Lower housing of a benchtop mains generator. Datum: x from the centreline, y from the lid's rear edge, z from the bench, in mm.
- Lid: skirt 275 x 345 inside, from z 40 up; screw bosses end at z 42, at (±123,13), (0,14), (±129,231), (0,332), (±100,332).
- Circuit board: underside z 15; screws at (-95,39), (25,39), (85,39), (-95,143), (-17,143), (85,143).
- Fan, 80 square, blowing upward: underside z 14, centre (11,190), holes 71.5 apart. Air leaves at the rear and sides.
- Two cables, each pulled or pushed with 60 N: necks 11 square, centred at (-77.5,26,32) leaving rearward and (106,60,19) leaving to the right; clamp screws 23 apart, level with the axis. The collars at both ends of each neck, 16 wide and 11 high, go in through the wall; the sleeves that stay in it are 8.5 round at the rear and 12 at the right.
- Tapping screws: 2.9 for lid, board and clamps, 3.5 for the fan.
- Four rubber feet, 3 high, on 5 mm pegs at (±105,36) and (±105,275).
- Cable ties, 2.5 wide, on the floor: at (99,95) and (99,130) for thin cores that run along y, and at (-60,186) for a ribbon that runs from the board's header at (-47,143) to the lid's at (-86,275).
- A 12 mm finger must reach nothing live.
- 20,000 a year.

The tub encloses mains parts, so it has to insulate and resist fire. It is injection moulded in PP V0 with 2.2 mm walls.

The walls lean out by 14 mm between z 5 and z 40. Blades of one mould half can therefore form the upright slots against the other half, with no slides. The slots are 2.9 mm wide at the top and about 3.5 mm at the foot, which keeps a finger out.

The floor has a grille under the fan, with a ring that leads the air in. Board and fan stand on posts. Each cable neck lies on a saddle between two clamp posts, and stepped ribs carry the pull on the high rear cable down into the floor. The floor rises to z 20 at the front; ribs carry the front feet's load across that step.

The rim measures 273.4 x 342.2 mm, about 0.8 mm clear of the skirt at left and right. With 3.8 mm screw holes, it absorbs the scatter in PP's shrinkage.

The model, in CadQuery:

```python
"""Tub."""

import math
import cadquery as cq

WIDTH = 280
LENGTH = 350
SKIRT_Z = 40
TUB_W, TUB_REAR, TUB_FRONT, TUB_R, TUB_WALL = 240, 18, 304, 9, 2.2
FLOOR_Z, NOSE_Z, RIM_Z, STEP_Y = 5, 20, 42, 237
SLOT_W, SLOT_TOP, SLOT_PITCH, SIDE_PITCH = 2.9, 38, 4.9, 5.3
CORD_X = -77.5
CORD_Z = 32
CORD_PORT = (17, 26, 38)
CABLE_Y = 60
CABLE_Z = 19
CABLE_PORT = (17, 12, 26)
REAR_SLOTS = [x for s in (-1, 1) for k in range(20) if abs((x := s * SLOT_PITCH * (k + 2)) - CORD_X) > 12]
SIDE_SLOTS = [36 + SIDE_PITCH * k for k in range(12)]
WELLS = [(-123, 13), (0, 14), (123, 13), (-129, 231), (129, 231)]
CASE_SCREWS = WELLS + [(x, 332) for x in (-100, 0, 100)]  # the three under the nose
FEET = [(x, y) for x in (-105, 105) for y in (36, 275)]
FOOT_D, FOOT_H, PEG_D = 17, 3, 5
TUB_SPRUE = (-45, 160)
RIM, RIM_R, CASE_HOLE = (273.4, 342.2), 5, 3.8  # with play for the scatter of the tub's shrinkage
BOSS_R = 3
PILOT = 2.3
PILOT_DEPTH = 8.4
NECK = 11
NECK_L = 4
CLAMP_SPAN = 23
CORD_AT = cq.Location((CORD_X, 28, CORD_Z))
CABLE_AT = cq.Location((104, CABLE_Y, CABLE_Z), (0, 0, 90))
CLAMPS = [at * cq.Location((0, -NECK_L / 2, 0)) for at in (CORD_AT, CABLE_AT)]
CLAMP_POSTS = [cq.Vector((at * cq.Location((s * CLAMP_SPAN / 2, 0, 0))).toTuple()[0]) for at in CLAMPS for s in (-1, 1)]
BOARD_AT = cq.Vector(-5, 91, 15)
BOARD_HOLES = [(x, y) for x in (-90, 90) for y in (-52, 52)] + [(30, -52), (-12, 52)]
PANEL_HEADER = (-42, 52)
SINK_AT = (16, 11)
RIBBON_LINE = cq.Location((BOARD_AT.x + PANEL_HEADER[0], BOARD_AT.y + PANEL_HEADER[1], 0), (0, 0, 16.5))  # from header to header, so that the ribbon bends only on its flat
TIE_BAR, TIE_WINDOW, TIE_Z, TIE_T = (2.2, 8), (3, 4), 12, 2
SIGNAL_TIES, RIBBON_TIE = [(99, 95), (99, 130)], RIBBON_LINE * cq.Location((0, 45, 0))
FAN_PITCH = 71.5
FAN_BORE = 76.4
FAN_AT = cq.Vector(BOARD_AT.x + SINK_AT[0], 190, 14)
FAN_HOLES = [(x * FAN_PITCH / 2, y * FAN_PITCH / 2) for x in (-1, 1) for y in (-1, 1)]


def pin(r, start, end, draft=1.0):
    """A cone about z with radius r at height start, widening toward end by the draft."""
    height = abs(end - start)
    wide = r + height * math.tan(math.radians(draft))
    foot, axis = cq.Vector(0, 0, start), cq.Vector(0, 0, end - start)
    return cq.Solid.makeCone(r, wide, height, foot, axis) if draft else cq.Solid.makeCylinder(r, height, foot, axis)


def block(width, length, start, end, draft=1.0):
    """A block with these sizes at height start, widening toward end by the draft."""
    more = abs(end - start) * math.tan(math.radians(draft))
    return (
        cq.Workplane("XY", origin=(0, 0, start))
        .rect(width, length)
        .workplane(offset=end - start)
        .rect(width + 2 * more, length + 2 * more)
        .loft(ruled=True)
        .val()
    )


def spread(shape, spots):
    """Copies of the shape at these points or locations."""
    return cq.Workplane("XY").pushPoints(spots).eachpoint(lambda loc: shape.moved(loc))


def lean(z):
    """How far the tub's hollow-curved wall stands out from its foot at height z."""
    t = (z - FLOOR_Z) / (SKIRT_Z - FLOOR_Z)
    return 4 * t + 10 * t * t


def flare(wall, top):
    """The tub's body, deep at the rear and shallow at the front."""
    low = FLOOR_Z + wall
    sections = []
    for z in (low, (low + top) / 2, top):
        out = lean(z) - wall * math.hypot(1, lean(z + 0.5) - lean(z - 0.5))
        section = (
            cq.Sketch()
            .rect(TUB_W + 2 * out, TUB_FRONT - TUB_REAR + 2 * out)
            .vertices()
            .fillet(TUB_R - wall)
            .reset()
            .wires()
            .val()
        )
        sections.append(section.moved(cq.Location((0, (TUB_REAR + TUB_FRONT) / 2, z))))
    body = cq.Workplane(obj=cq.Solid.makeLoft(sections))
    body = body.faces("<Z").edges().fillet(1 if wall else 2)
    step = (
        cq.Workplane("YZ")
        .polyline([(STEP_Y - wall - 1, 0), (LENGTH, 0), (LENGTH, NOSE_Z + wall), (STEP_Y - wall + 2, NOSE_Z + wall)])
        .close()
        .extrude(WIDTH, both=True)
        .edges("|X").edges(">Z").edges("<Y")
        .fillet(1 + wall)
    )
    return body.cut(step)


def ports(inner):
    """The two cable windows. The halves of the mould meet in each: inner gives the share of the core."""
    shares = []
    for foot, (width, sill, lintel) in (
        (cq.Location((CORD_X, TUB_REAR, 0)), CORD_PORT),
        (cq.Location((TUB_W / 2, CABLE_Y, 0), (0, 0, 90)), CABLE_PORT),
    ):
        meet = (TUB_WALL - lean(sill) - lean(lintel)) / 2
        if inner:
            shares.append(block(width, 10, sill, RIM_Z, 3).moved(foot * cq.Location((0, meet + 5.4, 0))))
        else:
            shares.append(block(width, 20, lintel, sill, 3).moved(foot * cq.Location((0, meet - 9.9, 0))))
    return cq.Workplane("XY").newObject(shares)


def tub_outside():
    rim = (  # inside the lid's skirt
        cq.Workplane("XY", origin=(0, LENGTH / 2, SKIRT_Z))
        .rect(*RIM)
        .extrude(RIM_Z - SKIRT_Z)
        .edges("|Z")
        .fillet(RIM_R)
    )
    tub = (
        flare(0, SKIRT_Z)
        .union(rim)
        .union(spread(pin(FOOT_D / 2 + 0.5, FOOT_H, NOSE_Z + 1, 5), FEET))
        .union(spread(pin(2, FOOT_H, FLOOR_Z + 1, 3), [TUB_SPRUE]))
    )

    slot = block(SLOT_W, 20, SLOT_TOP, FLOOR_Z - 1, 0.55)
    side_slot = slot.moved(cq.Location((0, 0, 0), (0, 0, 90)))
    side_spots = [(s * (TUB_W / 2 + 6.5), y) for s in (-1, 1) for y in SIDE_SLOTS if s < 0 or abs(y - CABLE_Y) > 13]
    tub = (
        tub.cut(spread(slot, [(x, TUB_REAR - 6.5) for x in REAR_SLOTS]))
        .cut(spread(side_slot, side_spots))
        .cut(ports(False))
        .cut(spread(pin(4.7, SKIRT_Z - 0.01, 0), WELLS))
        .cut(spread(pin(CASE_HOLE / 2, SKIRT_Z - 1, RIM_Z, 0), CASE_SCREWS))
        .cut(spread(pin(PEG_D / 2, FOOT_H, FOOT_H + TUB_WALL + 1, 0), FEET))
    )

    # intake grille
    under_fan = cq.Workplane("XY", origin=(FAN_AT.x, FAN_AT.y, FLOOR_Z))
    bars = under_fan.rarray(5.4, 38, 13, 2).rect(3.2, 35).extrude(TUB_WALL + 0.5)
    disc = cq.Workplane("XY", origin=(FAN_AT.x, FAN_AT.y, FLOOR_Z)).circle(FAN_BORE / 2 - 1).extrude(TUB_WALL + 0.5)
    tub = tub.cut(disc.intersect(bars))

    for top in CLAMP_POSTS:  # the tall posts are cored from below
        tub = tub.cut(spread(pin(1.5, -PILOT_DEPTH - 1.5, -top.z), [top]))
    return tub.cut(spread(block(*TIE_WINDOW, TIE_Z - TIE_T, FLOOR_Z - 1), [*SIGNAL_TIES, RIBBON_TIE]))


def tub_room():
    shroud = pin(FAN_BORE / 2 + 1.5, FAN_AT.z, FLOOR_Z).cut(pin(FAN_BORE / 2, FAN_AT.z, FLOOR_Z, -1))
    room = (
        flare(TUB_WALL, RIM_Z)
        .union(ports(True))
        .union(spread(pin(FOOT_D / 2 + 0.7 - TUB_WALL, FOOT_H + TUB_WALL, NOSE_Z + 3, 5), FEET))
        .cut(spread(pin(6.7, RIM_Z, FLOOR_Z), WELLS))
        .cut(spread(shroud, [(FAN_AT.x, FAN_AT.y)]))  # shroud under the fan
    )
    for at in CLAMPS:  # saddles under the strain reliefs
        room = room.cut(spread(block(CLAMP_SPAN, 1.6, -NECK / 2, FLOOR_Z - at.toTuple()[0][2], 0.55), [at]))
    for reach, top in ((-4, RIM_Z), (7, CORD_Z - 1), (40, BOARD_AT.z - 4)):  # stepped ribs lead a pull on the cord into rim and floor, clear of the board's legs
        spots = [CLAMPS[0] * cq.Location((s * (CLAMP_SPAN - 2) / 2, reach - 30, -CORD_Z)) for s in (-1, 1)]
        room = room.cut(spread(block(1.4, 60, top, FLOOR_Z, 0.55), spots))
    # ribs lead the front feet's load across the step
    spots = [(x + s * 10, STEP_Y + 10) for x, y in FEET if y > STEP_Y for s in (-1, 1)]
    room = room.cut(spread(block(1.4, 90, SKIRT_Z, FLOOR_Z, 0.55), spots))
    room = room.cut(spread(block(*TIE_BAR, TIE_Z, FLOOR_Z, 3), [*SIGNAL_TIES, RIBBON_TIE]))

    posts = [(top, BOSS_R, PILOT, PILOT_DEPTH) for top in CLAMP_POSTS + [BOARD_AT + cq.Vector(*p) for p in BOARD_HOLES]]
    for top, r, pilot, depth in posts + [(FAN_AT + cq.Vector(*p), 3.5, 2.8, 7.5) for p in FAN_HOLES]:
        room = room.cut(spread(pin(r, 0, FLOOR_Z - top.z), [top]))
        room = room.union(spread(pin(pilot / 2, 0, -depth, 0), [top]))
    return room


result = tub_outside().cut(tub_room())
```
